Pupils should see a friendly face on this small walking robot, and this part is it. Take the datum midway between the eyes, on the part's back.

Behind it stands a flat wall, 60 mm wide, from 38 mm below the eye line to 15.5 mm above it. Through the wall come the two cans of a range sensor: 16 mm across, 26 mm apart, reaching 9.7 mm forward of the wall. They serve as the eyes and must stay uncovered. Between them, centred 7.2 mm below the eye line, a crystal 11 × 4.5 mm with round ends stands 1 mm proud of the wall.

The robot weighs up to 300 g and falls forward now and then, indoors. The part stays on for the robot's life. We make 100 a year.

A flat PLA plate, 71 × 61 × 2 mm, covers the wall and leaves a broad flat back for glue. Its back is also the bed face for printing, so the features rise from the front without supports; fine layers keep the nose and teeth crisp.

The eye holes are 16.4 mm for the 16 mm cans, each with a round notch above and below. The crystal stands 1 mm proud, so the back has a pocket 1.2 mm deep with 0.3 mm of room all round. That leaves 0.8 mm of plate in front of it, and no hole between the eyes.

The mouth is a bar of 48 × 11.5 mm, raised 1.5 mm, with eight gaps that leave teeth 1.3 mm wide. The nose is a ribbed pyramid 5 mm high. The cans reach 7.7 mm past the plate's front, so in a forward fall they touch first, not the nose. The front edges of the plate's outline and of the mouth's are rounded by 0.5 mm for hands. The nose, eye holes and tooth gaps are drawn sharp; a stroke of fine sandpaper takes the point off the nose.

CAD program (build123d, mm):

```python
"""Face plate. Lies on its back: x runs across the robot, y up from the eyes, z forward."""

from build123d import *

def both(half):
    return (-half, half)


POCKET_PLAY = 0.2  # between the crystal and the floor of its pocket
WALL_X = (36, 38.5)
FACE_T, FACE_W, FACE_Z, FACE_EDGE = 2, 71, (133.5, 194.5), 0.5
EYE_Y, EYE_Z, EYE_D = 13, 175.5, 16.4
EYE_NOTCH_D, EYE_NOTCH_Z = 6, 6.6
NOSE_HALF, NOSE_Z, NOSE_TIP_Z, NOSE_H = 4.8, (156.3, 167.5), 159, 5
NOSE_RIBS, NOSE_RIB_PITCH, NOSE_GROOVE = 3, 1.5, 0.6
MOUTH_W, MOUTH_H, MOUTH_Z, MOUTH_T, MOUTH_R = 48, 11.5, 145.2, 1.5, 1.2
TEETH, TOOTH_PITCH, TOOTH_GAP_W, TOOTH_GAP_H = 8, 5.5, 4.2, 8.3
CRYSTAL, CRYSTAL_L, CRYSTAL_W, CRYSTAL_H = (0, -7.2), 11, 4.5, 3.5  # HC-49S, between the cans; its height counts from the wall's back, where the sensor's board lies
SENSOR_ROOM = 0.3
CUT = Mode.SUBTRACT
STAND = (Align.CENTER, Align.CENTER, Align.MIN)


def block(xs, ys, zs, mode=Mode.ADD):
    """A box between the given faces."""
    with Locations(tuple(sum(span) / 2 for span in (xs, ys, zs))):
        Box(*(abs(b - a) for a, b in (xs, ys, zs)), mode=mode)


def boss(at, way, d, length, mode=Mode.ADD):
    with Locations(Plane(at, z_dir=way)):
        Cylinder(d / 2, length, align=STAND, mode=mode)


def outline(plane, points):
    with BuildSketch(plane) as shape:
        with BuildLine():
            Polyline(*points, close=True)
        make_face()
    return shape.sketch


low, high = (z - EYE_Z for z in FACE_Z)
base, bridge, tip = (z - EYE_Z for z in (*NOSE_Z, NOSE_TIP_Z))
with BuildPart() as face:
    block(both(FACE_W / 2), (low, high), (0, FACE_T))
    fillet(face.edges().filter_by(Axis.Z), 2 * FACE_EDGE)
    fillet(face.faces().sort_by(Axis.Z)[-1].edges(), FACE_EDGE)
    with BuildSketch():
        with GridLocations(2 * EYE_Y, 0, 2, 1):
            Circle(EYE_D / 2)
            with GridLocations(0, 2 * EYE_NOTCH_Z, 1, 2):
                Circle(EYE_NOTCH_D / 2)
    extrude(amount=FACE_T, mode=CUT)
    with BuildSketch():
        with Locations(CRYSTAL):
            SlotOverall(CRYSTAL_L + 2 * SENSOR_ROOM, CRYSTAL_W + 2 * SENSOR_ROOM)
    extrude(amount=WALL_X[0] + CRYSTAL_H + POCKET_PLAY - WALL_X[1], mode=CUT)
    # Mouth: a raised bar with eight gaps between its teeth
    with BuildSketch(Plane.XY.offset(FACE_T)):
        with Locations((0, MOUTH_Z - EYE_Z)):
            RectangleRounded(MOUTH_W, MOUTH_H, MOUTH_R)
    extrude(amount=MOUTH_T)
    fillet(face.faces().sort_by(Axis.Z)[-1].edges(), FACE_EDGE)
    with Locations((0, MOUTH_Z - EYE_Z, FACE_T)):
        with GridLocations(TOOTH_PITCH, 0, TEETH, 1):
            Box(TOOTH_GAP_W, TOOTH_GAP_H, MOUTH_T, align=STAND, mode=CUT)
    # Nose: a three-sided pyramid, ribbed along its ridge
    peak, top = Vector(0, tip, FACE_T + NOSE_H), Vector(0, bridge, FACE_T)
    loft([outline(Plane.XY.offset(FACE_T), [(-NOSE_HALF, base), (NOSE_HALF, base), (0, bridge)]).face(), Vertex(peak)])
    ridge = (peak - top).normalized()
    for corner in (Vector(x, base, FACE_T) for x in both(NOSE_HALF)):
        flank, down = corner - top, (corner - top - ridge * (corner - top).dot(ridge))
        for k in range(1, NOSE_RIBS + 1):
            start = top + flank * (k * NOSE_RIB_PITCH / down.length)
            boss(start + ridge * NOSE_GROOVE, ridge, NOSE_GROOVE, flank.length, CUT)

result = face.part
```
